Each side of a 100 kg cart needs a plate that joins floor, deck and axle bars, and gives the outer skin its shape. With y from the cart's middle toward the rear and z from the ground, the skin's inside lies at y = ±243.5 and z = 101.5 and 880.5 mm. It is rolled to a 63.5 mm radius at both lower corners and the upper front one. The floor plate lies at z = 101.5 to 111.5, the deck at 797 to 809. Axle bars 50 mm square end against the plate at y = −125 and 185, z = 146, and leg collars of 42 mm pass through to them. Each leg brings up to 115 N m in the plate's own plane. Covers screw on outside with M4, and a rail with M6 at y = −150 and 160, z = 818. An equipment panel from y = −180 to 210 and z = 200 to 780 enters from the side. Make 400 a year.

One flat piece can be both structure and welding jig, so I laser cut it from 4 mm S235. Its outline follows the skin's inside, and the rolled sheet is simply laid round the edge and welded. Only the flat rear panel is screwed on, to strips welded between the two plates. The same piece serves left and right.

The window is 436 × 590 mm and lets the equipment panel through. That leaves 25.5 mm at the sides, with the cover screws in the middle of the strip, and over 90 mm above and below, where deck and axle bars are welded.

The legs load the lower strip most. At a 44 mm collar hole its section modulus is about 5,000 mm³, so 115 N m gives 23 MPa. Thirteen M4 threads are tapped straight into the plate for the covers. The rail's M6 screws need more thread than 4 mm offers, so two 8.7 mm holes take clinch nuts.

The model, in FreeCAD:

```python
"""Side rim, drawn flat: x is the cart's y, y is the cart's z from the ground, and the thickness runs from z = 0 to 4."""

import FreeCAD as App
import Part
from FreeCAD import Vector

CAB_D = 490
CAB_BOTTOM = 100
CAB_TOP = 882
CORNER = 65
SKIN = 1.5  # thickness of the outer skin's sheet
REAR = CAB_D / 2
RIM_T = 4
RIM_WINDOW = (436, 195, 785)  # width, lower and upper edge
PANEL_SCREWS = [(y, z) for y in (-231, 231) for z in (260, 500, 740)] + [(-217, 139), (30, 116), (228, 170)]
HEADER_SCREWS = [(-207, 846), (231, 866), (-231, 778), (231, 778)]
CLINCH = {3: (4.2, 6.3, 1.5), 6: (8.7, 11, 4)}  # clinch nuts: shank, body, height
LEG_Y = (-125, 185)
LEG_Z = 146
LEG_COLLAR = 42
RAIL_Z = 818
RAIL_POSTS = (-150, 160)


def upright_edges(shape):
    """The edges through the thickness, whose centres lie at half height."""
    box = shape.BoundBox
    return [e for e in shape.Edges if abs(e.CenterOfMass.z - (box.ZMin + box.ZMax) / 2) < 1e-6]


def disc(d, y, z):
    """A cutter for a round hole through the rim."""
    return Part.makeCylinder(d / 2, RIM_T + 2, Vector(y, z, -1))


def side_outline(inset):
    """The cabinet seen from the side; its upper corner at +x stays sharp."""
    y, low, top, r = REAR - inset, CAB_BOTTOM + inset, CAB_TOP - inset, CORNER - inset
    plate = Part.makeBox(2 * y, top - low, RIM_T, Vector(-y, low, 0))
    rounded = [e for e in upright_edges(plate) if e.CenterOfMass.x < 0 or e.CenterOfMass.y < (low + top) / 2]
    return plate.makeFillet(r, rounded)


def rim_holes():
    """The M4 threads have their nominal diameter."""
    screws = [disc(4, y, z) for y, z in PANEL_SCREWS + HEADER_SCREWS]
    return screws + [disc(CLINCH[6][0], y, RAIL_Z) for y in RAIL_POSTS]


def rim_blank():
    width, low, top = RIM_WINDOW
    window = Part.makeBox(width, top - low, RIM_T + 2, Vector(-width / 2, low, -1))
    window = window.makeFillet(12, upright_edges(window))
    return side_outline(SKIN).cut([window] + [disc(LEG_COLLAR + 2, y, LEG_Z) for y in LEG_Y])


result = rim_blank().cut(rim_holes())
Part.show(result)
```
